A 38 mm corrugated conduit has to arch over the elbow of a palletizing robot without rubbing on it, and this bracket holds it at the top. It stands on an upright face that never tilts, with two M6 threads 28 mm apart sideways and 14 mm in height, the right-hand one higher as seen from outside. The conduit's bought holder has a 26 × 74 mm foot with two M6 screws 60 mm apart, and carries the conduit 30 mm above its foot. The middle of that foot belongs midway between the threads sideways, about 90 mm above the lower thread and 10 mm inward of the face, looking up and outward at 45°. Someone may pull on the conduit with 200 N. The air carries corrosive dust, and 300 are needed a year.

One strip with one 45° bend reaches the holder's place, so the bracket is laser-cut and bent from S235. It is 76 mm wide, just enough for the 74 mm foot. At 8 mm thick it takes the holder's M6 threads directly, eight turns each, with no nuts on the inner side.

A 200 N pull acts some 98 mm above the upper screw: 19.5 N·m on the 69.4 mm left beside its hole gives 19,500 / 740 = 26 MPa. The thickness is therefore set by the threads. The inside bend radius is 10 mm, more than the thickness, so the steel doesn't crack. Holes and threads are made after bending, in a jig, so it doesn't matter if the bend lies a little high or low on the strip. An error in its angle stays: 1° tilts the holder by as much and moves the conduit by about 1 mm, which the conduit takes up by flexing. Tumbling breaks the edges near the conduit, and paint keeps the dust off.

The model, in build123d:

```python
"""Conduit bracket, with Y up and Z out of the face that it stands on.

The origin lies on that face, level with the lower thread and midway between the two sideways."""

import math
from collections import namedtuple
from build123d import *

DRAFT = 1.5
PORT_THREAD = 12
LEAD, REAM_LEAD = 1, 0.5  # lead-in chamfers of every seat and of every reamed hole
PITCH = {3: 0.5, 4: 0.7, 5: 0.8, 6: 1, 8: 1.25, 10: 1.5, 12: 1.75, 16: 2, 20: 2.5}
CLEAR = {3: 3.4, 4: 4.5, 5: 5.5, 6: 6.6, 8: 9, 10: 11, 12: 13.5, 16: 17.5, 20: 22}
UP = (0, 0, 1)
BACK = (-1, 0, 0)
BRACKET_THICK = 8
HOLDER_SCREW = 30
Cut = namedtuple("Cut", "kind places d depth")  # kind: seat, recess, hole, sink, ream, tap (blind), thread (through), plug (fine, through) or port (fine, at a long hole's mouth); a place is the mouth, with Z out of the metal


def outline(corners):
    """A face in XY through corners (x, y) or (x, y, radius)."""
    if sum(a[0] * b[1] - a[1] * b[0] for a, b in zip(corners, [*corners[1:], corners[0]])) < 0:
        corners = corners[::-1]
    points, runs, edges = [Vector(*c[:2]) for c in corners], [], []
    for k, (corner, p) in enumerate(zip(corners, points)):
        a, b = (points[k - 1] - p).normalized(), (points[(k + 1) % len(points)] - p).normalized()
        half, r = math.radians(a.get_angle(b)) / 2, corner[2] if len(corner) > 2 else 0
        runs.append((p + a * r / math.tan(half), p + (a + b).normalized() * r * (1 / math.sin(half) - 1), p + b * r / math.tan(half), r))
    for (start, middle, end, r), following in zip(runs, runs[1:] + runs[:1]):
        edges += [Edge.make_three_point_arc(start, middle, end)] if r else []
        edges += [Edge.make_line(end, following[0])] if (following[0] - end).length > 1e-6 else []
    return Face(Wire(edges))


def oblong(x0, x1, y0, y1, r=0):
    return [(x0, y0, r), (x1, y0, r), (x1, y1, r), (x0, y1, r)]


def revolved(profile, place=Location()):
    """A solid of revolution about the place's Z axis, from corners (r, z) or (r, z, radius)."""
    return Solid.revolve(Plane.XZ * outline(profile), 360, Axis.Z).moved(place)


def drum(d, z0, z1, place=Location(), edge=0, bore=0):
    """A cylinder or ring along the place's Z axis, with rounded outer edges."""
    return revolved([(bore / 2, z0), (d / 2, z0, edge), (d / 2, z1, edge), (bore / 2, z1)], place)


def slab(shape, low, high, edge=0, parting=None, plane=Plane.XY):
    """An outline drawn out from low to high, with rounded rims, and drafted if it has a parting."""
    face = outline(shape) if isinstance(shape, list) else shape
    with BuildPart() as part:
        if parting is None:
            extrude(face.moved(Pos(0, 0, low)), high - low, dir=UP)
        else:
            for side, reach in ((face, high - parting), (-face, parting - low)):
                if reach:
                    extrude(side.moved(Pos(0, 0, parting)), reach, taper=DRAFT)
        if edge:
            levels = part.edges().group_by(Axis.Z)
            fillet([e for level, z in ((levels[0], low), (levels[-1], high)) if z != parting for e in level], edge)
    return part.part.moved(Location(plane))


def cutter(kind, d, depth):
    """What one hole takes away. A tapped hole is drilled three pitches deeper than its thread."""
    if kind == "tap":
        pitch = PITCH[d]
        return revolved([(0, 0), (d / 2, 0), (d / 2, -depth), ((d - pitch) / 2, -depth), ((d - pitch) / 2, -depth - 3 * pitch), (0, -depth - 3 * pitch)])
    if kind == "port":
        return revolved([(0, 0), (d / 2, 0), (d / 2, -PORT_THREAD), ((d - 1) / 2, -PORT_THREAD), ((d - 1) / 2, -depth), (0, -depth)])
    if kind in ("seat", "ream"):
        lead = LEAD if kind == "seat" else REAM_LEAD
        return revolved([(0, 0), (d / 2 + lead, 0), (d / 2, -lead), (d / 2, -depth), (0, -depth)])
    return drum(d, -depth, 0)


def machine(cuts):
    """Cuts seats and holes into the part that is being built."""
    for cut in cuts:
        tool = cutter(cut.kind, cut.d, cut.depth)
        add([tool.moved(place) for place in cut.places], mode=Mode.SUBTRACT, clean=False)


def plate(corners, thickness, holes=(), windows=(), cuts=()):
    """A flat piece on z = 0; holes are (places, diameter), windows are outlines."""
    with BuildPart() as part:
        with BuildSketch():
            add(outline(corners)) if isinstance(corners, list) else Circle(corners / 2)
            for places, d in holes:
                with Locations(*places):
                    Circle(d / 2, mode=Mode.SUBTRACT)
            for window in windows:
                add(outline(window), mode=Mode.SUBTRACT)
        extrude(amount=thickness)
        machine(cuts)
    return part.part


def holder_screws(place):
    return [place * Pos(0, side * HOLDER_SCREW) for side in (-1, 1)]


MAST, MAST_FOOT, MAST_BEND, MAST_RADIUS = (76, 80, 36), 15, 45, 10  # conduit bracket: width, upright, slanted part
MAST_SCREWS = [Pos(-14, 0), Pos(14, 14)]
MAST_KNEE = Pos(0, MAST[1] - MAST_FOOT, -MAST_RADIUS) * Rot(-MAST_BEND, 0, 0) * Pos(0, 0, MAST_RADIUS)
MAST_HOLDER = MAST_KNEE * Pos(0, MAST[2] - 18, BRACKET_THICK) * Rot(0, 0, 90)
MAST_CUTS = [Cut("thread", holder_screws(MAST_HOLDER), 6, BRACKET_THICK)]

wide, upright, slanted = MAST
with BuildPart() as part:
    add(plate(oblong(-wide / 2, wide / 2, -MAST_FOOT, upright - MAST_FOOT), BRACKET_THICK, [(MAST_SCREWS, CLEAR[6])]))
    revolve(part.faces().sort_by(Axis.Y)[-1], Axis((0, upright - MAST_FOOT, -MAST_RADIUS), BACK), MAST_BEND)
    add(slab(oblong(-wide / 2, wide / 2, 0, slanted), 0, BRACKET_THICK).moved(MAST_KNEE))
    machine(MAST_CUTS)

result = part.part
```
